A flooded ROV thruster needs its duct, which also guards the outlet and carries the whole unit. There are five to a vehicle, so 125 a year. z runs along the axis with the jet, from the inlet lip.

The propeller is 76 mm across on a 41 mm hub that ends at z 47.5. Screw heads and the shaft's end turn behind it, within 14 mm of the axis and up to z 50. Thrust is 59 N in either direction.

The motor hangs on four arms at 45° to the mount. Their feet are 8 mm wide, span z 1 to 13 and reach a radius of 43.5 mm. Each takes a radial 2.9 mm tapping screw at z 7.

The vehicle's mount is a flat face 50 mm from the axis, with four M3 screws on a 19 mm square centred on z 28. They reach up to 6.5 mm in. Fingers must not reach the blades from behind. Salt water.

Duct, tail cone, guard and mount are one piece here, with undercuts that would need a complicated mould. Powder printing in PA12 makes it without tooling, which suits 125 a year.

The bore is 78 mm and leaves 1 mm round the blades. It flares at the inlet, and slightly at the outlet. Four vanes, 2.5 mm thick, hold a tail cone that starts 1 mm behind the hub. The cone is hollow, to clear the screw heads and shaft, and has a 5 mm drain. Two rings between cone and duct narrow the gaps to under 6 mm.

Pockets in the inlet take the motor's four feet, with recessed holes for their screws.

The mounting pad is 29 mm square. Thrust acts 50 mm from it, so each screw on the pulled side sees 59 · 50 / (2 · 19) = 78 N. Threads in nylon would wear, so holes 7.5 mm deep take metal inserts.

CAD program (build123d, mm):

```python
"""Nozzle. Duct, tail cone on four vanes, and the four-screw mounting pad."""

import math
from build123d import *

INSERT_D, INSERT_L, INSERT_ROOM = {3: 4, 4: 5}, {3: 6, 4: 8}, 1.5
PRINT_PLAY = 0.3  # on the diameter of a printed seat
HEAD_ROOM = {3: 6.2}  # bore for a screw's head in a printed piece
NOZZLE_D, NOZZLE_BORE, NOZZLE_L = 95, 78, 54
THROAT_Z, INLET_FLARE, OUTLET_FLARE, OUTLET_WALL, TAPER_Z = (10, 40), 3.5, 0.8, 2.4, 18
VANE_T, VANE_TIP_Z, PAD_R = 2.5, 44, 5
GUARD_RADII = (27, 33.5)
GUARD_T = 1.2
OUTLET_GUARD_Z = (48, 53)
PAD_X, PAD_Z, PAD_SIDE, PAD_PITCH = 50, 28, 29, 19
HUB_D = 41
HUB_END = 47.5
TAIL_TIP = 64
FOOT_R, FOOT_W, FOOT_T, FOOT_Z, ARM_SCREW_Z, ARM_SCREW_R = 43.5, 8, 4, (1, 13), 7, 45.5
TAIL_DRAIN = 5
SIDES = (-1, 1)
RIGHT = (1, 0, 0)
FROM_BASE = (Align.CENTER, Align.CENTER, Align.MIN)
FROM_TOP = (Align.CENTER, Align.CENTER, Align.MAX)


def corner(before, at, after, radius):
    """Start, middle and end of the arc that rounds a corner."""
    a, b = (before - at).normalized(), (after - at).normalized()
    half = math.radians(a.get_angle(b)) / 2
    reach = radius / math.tan(half)
    return at + a * reach, at + (a + b).normalized() * (radius / math.sin(half) - radius), at + b * reach


def outline(points):
    """A face from corners (u, v) or (u, v, radius)."""
    spots = [Vector(*p[:2]) for p in points]
    arcs = [corner(spots[k - 1], spots[k], spots[(k + 1) % len(spots)], p[2]) if len(p) > 2 and p[2] else (spots[k],) for k, p in enumerate(points)]
    with BuildSketch() as face:
        with BuildLine():
            for last, arc in zip(arcs[-1:] + arcs, arcs):
                if (arc[0] - last[-1]).length > 1e-6:
                    Line(last[-1], arc[0])
                if len(arc) == 3:
                    ThreePointArc(*arc)
        make_face()
    return face.sketch


def section(points):
    """The half section (radius, z) of a round piece."""
    return Plane.XZ * outline(points)


def facing(at, way):
    """A place whose z points along way: out of a hole, or to a screw's head."""
    return Location(Plane(at, z_dir=way))


def grid(dx, dy, x=0, y=0):
    return [(x + i * dx / 2, y + j * dy / 2) for i in SIDES for j in SIDES]


PAD_HOLES = grid(PAD_PITCH, PAD_PITCH, 0, PAD_Z)
ARM_ANGLES = (45, 135, 225, 315)
ARM_SCREWS = [Rot(0, 0, a) * facing((ARM_SCREW_R, 0, ARM_SCREW_Z), RIGHT) for a in ARM_ANGLES]


def guard_sections(span):
    return [section([(r + s * GUARD_T / 2, z, 0.5) for s, z in zip((-1, 1, 1, -1), sorted(2 * span))]) for r in GUARD_RADII]


inner, outer, outlet, hub = NOZZLE_BORE / 2, NOZZLE_D / 2, NOZZLE_BORE / 2 + OUTLET_FLARE, HUB_D / 2
with BuildPart() as nozzle:
    revolve(section([(inner, THROAT_Z[0], 20), (inner + INLET_FLARE, 0, 2), (outer, 0, 2.5), (outer, TAPER_Z, 80),
                     (outlet + OUTLET_WALL, NOZZLE_L, 0.8), (outlet, NOZZLE_L, 0.8), (inner, THROAT_Z[1], 60)]), Axis.Z)
    with BuildSketch(Plane.XZ):
        with BuildLine():
            Polyline((0, HUB_END + 6), (hub - 5, HUB_END + 4), (hub - 3, HUB_END + 1), (hub, HUB_END + 1))
            ThreePointArc((hub, HUB_END + 1), (0.62 * hub, TAIL_TIP - 4.5), (0, TAIL_TIP))
            Line((0, TAIL_TIP), (0, HUB_END + 6))
        make_face()
    revolve(axis=Axis.Z)
    Hole(TAIL_DRAIN / 2)
    vane = section([(hub - 2.5, HUB_END + 2), (inner + 1.5, VANE_TIP_Z), (inner + 1.5, NOZZLE_L - 1.5), (hub - 4, NOZZLE_L + 0.5)])
    for angle in ARM_ANGLES:
        extrude(Rot(0, 0, angle) * vane, VANE_T / 2, both=True)
    revolve(guard_sections(OUTLET_GUARD_Z), Axis.Z)
    with BuildSketch(Plane.YZ.offset(PAD_X)), Locations((0, PAD_Z)):
        RectangleRounded(PAD_SIDE, PAD_SIDE, PAD_R)
    extrude(amount=outlet - PAD_X)
    with Locations(*[facing((PAD_X, y, z), RIGHT) for y, z in PAD_HOLES]):
        Cylinder(INSERT_D[3] / 2, INSERT_L[3] + INSERT_ROOM, align=FROM_TOP, mode=Mode.SUBTRACT)
    with Locations(*[Rot(0, 0, a) * Pos(FOOT_R + PRINT_PLAY / 2, 0, FOOT_Z[1]) for a in ARM_ANGLES]):
        Box(2 * FOOT_T, FOOT_W + 0.4, FOOT_Z[1] + 1, align=(Align.MAX, Align.CENTER, Align.MAX), mode=Mode.SUBTRACT)
    with Locations(*ARM_SCREWS):
        Cylinder(HEAD_ROOM[3] / 2, 5, align=FROM_BASE, mode=Mode.SUBTRACT)
        Cylinder(3.2 / 2, 3, align=FROM_TOP, mode=Mode.SUBTRACT)

result = nozzle.part
```
